A palletizing robot stands on a steel stand, and this part is the seat between the two. Below it lies a square frame of 150 mm wide steel tube, 1,090 mm outside and 790 mm inside, which it must not overhang. Above it sits the robot's cast base, whose sole reaches x -485 to 440 and y ±390 mm from the centre. The base has eight M20 screws at x ±240 and ±310, y ±345, which reach 32 mm down, and two 16 mm locating pins at (275, 345) and (-275, -345), which reach 20 mm down. In an overrun crash the base tilts with about 50 kN m, or twists about the vertical with as much. The hall is dusty, people work beside the stand, and 400 are needed a year.

The base needs a flat, stiff seat that spans the frame's opening. A 990 mm square of S235 covers the sole and rests 100 mm on each tube. That leaves a 50 mm ledge outside it for a weld.

At worst the crash pulls four screws, a pair near each side, with 50 / 0.55 = 91 kN, 150 mm from the weld. Each pair bends a strip about 370 mm wide and 45 mm thick, with 55 MPa.

It is flame-cut with stock and faced before welding, since the welded stand is too big for our mill. The eight M20 threads go right through, and the 32 mm that the screws reach is ample in mild steel. Threads and pin holes are cut through a jig after welding, so that heat can't shift them. Flatness after welding has to be measured.

The corners have a 10 mm radius and the upper edges a 2 mm chamfer, for the people who brush past.

The part in CadQuery (millimetres):

```python
"""Top plate."""

import cadquery as cq

LEAD = 1  # chamfer at the mouth of a seat
TOP_SIDE = 990
TOP_T = 45
PLATE_EDGE = 2  # chamfer round the upper edges of the flame-cut plates
BASE_BOLTS = [(s * x, t * 345) for s in (1, -1) for t in (1, -1) for x in (240, 310)]
BASE_DOWELS, DOWEL_D = [(275, 345), (-275, -345)], 16  # a round and a diamond pin locate the base on the stand
DOWEL_DEPTH = 20

plate = (
    cq.Workplane("XY")
    .box(TOP_SIDE, TOP_SIDE, TOP_T, centered=(True, True, False))
    .edges("|Z")
    .fillet(10)
    .faces(">Z")
    .edges()
    .chamfer(PLATE_EDGE)
)

plate = plate.cut(cq.Workplane("XY").pushPoints(BASE_BOLTS).circle(20 / 2).extrude(TOP_T))

# The reamed dowel hole, with its lead-in and the point of the drill that goes before the reamer
r = DOWEL_D / 2
core = (DOWEL_D - 0.5) / 2
floor = TOP_T - DOWEL_DEPTH
dowel_hole = (
    cq.Workplane("XZ")
    .polyline(
        [
            (0, TOP_T),
            (r + LEAD, TOP_T),
            (r, TOP_T - LEAD),
            (r, floor),
            (core, floor),
            (0, floor - 0.6 * core),
        ]
    )
    .close()
    .revolve(360, (0, 0), (0, 1))
)
for x, y in BASE_DOWELS:
    plate = plate.cut(dowel_hole.translate((x, y, 0)))

result = plate
```
